- Shields a driven wheel under a robot base from shoes, cables and floor dirt.
- Datum: the base's underside, on the robot's centreline, level with the axle; x outward, y along the robot.
- Wheel: 144 mm across, middle at x = 121, axle 20 mm below the datum, moving 10 mm up and down. Its hub reaches x = 153.
- The base is open above the wheel, over y = ±76. The outer shell's inner face is at x = 158.8, with its lower edge 3 mm above the datum.
- M5 threads in the base at x = 80 and 120, y = ±92.
- A suspension bracket fills x = 65 to 93, y = ±79.
- Motor leads leave inboard at axle height; a tray fills the space inboard of x = 33.
- Castors sweep to y = ±118.
- The floor is 92 mm down; keep 30 mm clear of it.
- Must come off from below for service. 800 a year.

Three sides need covering, and the inboard side must stay open for the motor leads. That makes a U of 2 mm steel, laser-cut, folded and powder-coated against wet floors.

The U is 165 mm long, so its end walls clear the tyre by 8.5 mm and the bracket by 1.5 mm. The outer wall fills the last gap between hub and shell, 3 mm from the hub. It reaches 56 mm down, which leaves 36 mm to the floor. Over the wheel opening that wall also runs 8 mm up, behind the shell's edge, and closes the slit there.

Two flanges, 60 mm wide, turn outward from the end walls. Their four screws are then outside the U, in reach of a driver from below, and end at y = ±100.5, short of the castors. Holes of 6.2 mm take up the error of the bends. The end walls are cut back beside the flanges, so that the bends don't tear.

The model, in build123d:

```python
"""Wheel guard."""

from build123d import *

LENGTH = 480
SKIRT_Z = 95  # lower edge of the shell
SHEET = 2  # brackets and guards
PLATE = 3  # base and ribs
BASE_Z = SKIRT_Z - PLATE
TYRE_D = 144
GUARD_L, GUARD_X0, GUARD_X1, GUARD_Z = 165, 35, 158, 36
GUARD_HOLES = [(77, 45), (93, 45)]  # x and height, in both legs
GUARD_SCREWS = [(x, t * 92) for x in (80, 120) for t in (-1, 1)]
CUT = Mode.SUBTRACT
FLOAT = {3: 4, 4: 5.2, 5: 6.2, 6: 7}  # screw holes that take up the tolerance of bends and welds


def block(x0, x1, y0, y1, z0, z1, mode=Mode.ADD):
    with Locations(((x0 + x1) / 2, (y0 + y1) / 2, (z0 + z1) / 2)):
        Box(abs(x1 - x0), abs(y1 - y0), abs(z1 - z0), mode=mode)


def drill(d, spots, plane=Plane.XY):
    """Through holes, square to a plane."""
    with Locations(*[plane.location * Pos(*spot) for spot in spots]):
        Cylinder(d / 2, 2 * LENGTH, mode=CUT)


def folded(points, t, plane=Plane.XY, r=None):
    """Section of a folded sheet. The points follow one face, the metal lies to their left, r is the inside radius."""
    near = [Vector(p) for p in points]
    ways = [(b - a).normalized() for a, b in zip(near, near[1:])]
    pairs = list(zip(ways[:1] + ways, ways + ways[-1:]))
    far = [p + Vector(-(a + b).Y, (a + b).X) * (t / (1 + a.dot(b))) for p, (a, b) in zip(near, pairs)]
    with BuildSketch(plane) as section:
        Polygon(*near, *far[::-1], align=None)
        for p, q, (a, b) in list(zip(near, far, pairs))[1:-1]:
            outer, inner = (p, q) if a.cross(b).Z > 0 else (q, p)
            fillet(section.vertices().sort_by_distance(inner)[0], r or t)
            fillet(section.vertices().sort_by_distance(outer)[0], (r or t) + t)
    return section.sketch


y, depth, well = GUARD_L / 2, BASE_Z - GUARD_Z, TYRE_D / 2 + 2
x0, x1 = GUARD_SCREWS[0][0] - 10, GUARD_SCREWS[-1][0] + 10
with BuildPart() as guard:
    extrude(folded([(GUARD_X0, -y), (GUARD_X1, -y), (GUARD_X1, y), (GUARD_X0, y)], SHEET), -depth)
    block(GUARD_X1 - SHEET, GUARD_X1, -well, well, 0, 8)  # closes the wheel opening behind the shell
    block(x0 - SHEET, x1 + SHEET, -y, y, -3 * SHEET, 0, CUT)  # bend reliefs
    plane = Plane.YZ.offset(x0)
    extrude(folded([(y + 18, 0), (y - SHEET, 0), (y - SHEET, -4 * SHEET)], SHEET, plane), x1 - x0)
    extrude(folded([(SHEET - y, -4 * SHEET), (SHEET - y, 0), (-y - 18, 0)], SHEET, plane), x1 - x0)
    drill(FLOAT[5], GUARD_SCREWS)
    drill(2.5, [(x, z - BASE_Z) for x, z in GUARD_HOLES], Plane.XZ)

result = guard.part
```
